Two large ball bearings in a robot-joint reducer must be preloaded against each other by about 10 kN. This ring sets that preload. Heights are from the plate that clamps it.

- Plate: flat rim 156 mm across at height 0, its outer edge chamfered by 0.5 mm, with a 148 mm spigot through the ring.
- Bearing: inner ring with a 148 mm bore and a face up to 156 mm across. With the balls just touching, it stands 2 mm from the rim; this room varies by about 0.1 mm between units and is gauged at assembly.
- The bearings reach their preload when the screws close them by 0.03 mm.
- Three round notches in the plate's rim, 16 mm across, reach in to a radius of 74.5 mm, where a puller grips behind the ring.
- No movement in use; greased.
- One per unit, 10,000 a year.

Preload here is a matter of hundredths of a millimetre, so the ring is made in grades and not adjusted. Thicknesses run from 1.9 to 2.15 mm in steps of 0.01 mm. The fitter gauges the room and takes the grade 0.03 mm above it: 2.03 mm for the nominal 2 mm.

It is turned and parted from 100Cr6 tube, which wastes little on so thin a ring, then hardened and ground on its faces to the grade. Hard faces keep their thickness when the ring is pressed and pulled again.

The bore of 148.3 mm slips over the spigot. A 0.5 mm chamfer on the plate's side keeps the ring off the corner between spigot and rim. The outside matches the rim at 156 mm, so the ring is backed all round except at the notches, where the puller catches it. At 10 kN its smallest contact, about 1,280 mm2 on the notched and chamfered rim, sees only 8 MPa.

CAD program (FreeCAD, mm):

```python
"""Preload spacer."""

import FreeCAD as App
import Part
from FreeCAD import Vector

LEAD = 0.5  # lead-in of seats and bores
MAIN_BORE = 148
MAIN_PRELOAD = 0.03  # the carrier screws close the pair by so much: about 10 kN on the balls
SPACER_ROOM = 2  # between inner ring and rear plate, with the balls just touching
SPACER_T = SPACER_ROOM + MAIN_PRELOAD  # graded from 1.9 to 2.15 in steps of 0.01, and picked by the gauged room; the grade for the nominal room is drawn
SPACER_BORE = MAIN_BORE + 0.3
PLATE_RIM_D = 156


spacer = Part.makeCylinder(PLATE_RIM_D / 2, SPACER_T)
spacer = spacer.cut(Part.makeCylinder(SPACER_BORE / 2, SPACER_T + 2, Vector(0, 0, -1)))
bore_edges = [
    e for e in spacer.Edges
    if isinstance(e.Curve, Part.Circle)
    and abs(e.Curve.Radius - SPACER_BORE / 2) < 0.01
    and abs(e.Curve.Center.z) < 0.01
]
spacer = spacer.makeChamfer(LEAD, bore_edges)

result = spacer
Part.show(result)
```
